Pressing one end of a keypad's long Enter key must bring the other end down with it. Design the link that does this.

Take the key's centre as origin, y along the key, z up from the pocket's floor.

- The cap holds the link in four clips with 1.2 mm of room, at y ±7.5 and ±12.5 mm, x −5.6 mm. Their axis is at z 4.5 mm at rest and 2.0 mm when pressed.
- The housing has two keepers at y ±12 mm, each 2.4 mm wide: slots from x 1.1 to 4.0 mm, 1.2 mm high above the floor, open towards −x. The link may slide there but not lift. Under each slot the floor is cut away.
- The pocket is 16.6 x 36.1 mm.

The worst press is 10 N, 16 mm from the centre. The link goes in before the cap, from above. Indoor use, greased; 200,000 a year.

A single bent wire does the job: its long back turns in the cap, and its two arms must swing together. I use 1 mm stainless spring steel 301, which leaves 0.1 mm all round in the clips, and above and below in the keepers. A wire former makes the four bends in one plane, all at 1.5 mm radius, and tumbling takes off the burrs.

The back spans 30 mm between the arms' centrelines, outside the clips. The arms are 8.5 mm long, so the wire slopes 27 degrees at rest and 9 degrees when pressed. The feet slide only 0.8 mm, inside the keepers' 2.9 mm. They turn inwards for 5.5 mm, which carries them right through the keepers, so that they rest on the floor on both sides of each opening.

At the worst press, the keepers' 24 mm spacing gives 10 x 16 / 24 = 6.7 N on a foot. Bending at the arm's root is 32 x 6.7 x 8.5 / (π x 1³) = 580 MPa, which spring-temper wire carries.

The model, in CadQuery:

```python
"""Stabiliser wire, drawn flat, with its arms towards +x.

The origin is the middle of the back's axis, which lies at x -5.6 mm from the key's centre.
"""

import cadquery as cq

WIRE_D, WIRE_BEND, WIRE_SPAN, WIRE_ARM, WIRE_FOOT = 1, 1.5, 30, 8.5, 5.5

end, toe = WIRE_SPAN / 2, WIRE_SPAN / 2 - WIRE_FOOT
path = (
    cq.Workplane("XY")
    .moveTo(WIRE_ARM, -toe)
    .lineTo(WIRE_ARM, -end + WIRE_BEND)
    .tangentArcPoint((-WIRE_BEND, -WIRE_BEND), relative=True)
    .lineTo(WIRE_BEND, -end)
    .tangentArcPoint((-WIRE_BEND, WIRE_BEND), relative=True)
    .lineTo(0, end - WIRE_BEND)
    .tangentArcPoint((WIRE_BEND, WIRE_BEND), relative=True)
    .lineTo(WIRE_ARM - WIRE_BEND, end)
    .tangentArcPoint((WIRE_BEND, -WIRE_BEND), relative=True)
    .lineTo(WIRE_ARM, toe)
    .wire()
)
wire = cq.Workplane("XZ", origin=(WIRE_ARM, -toe, 0)).circle(WIRE_D / 2).sweep(path)

result = wire
```
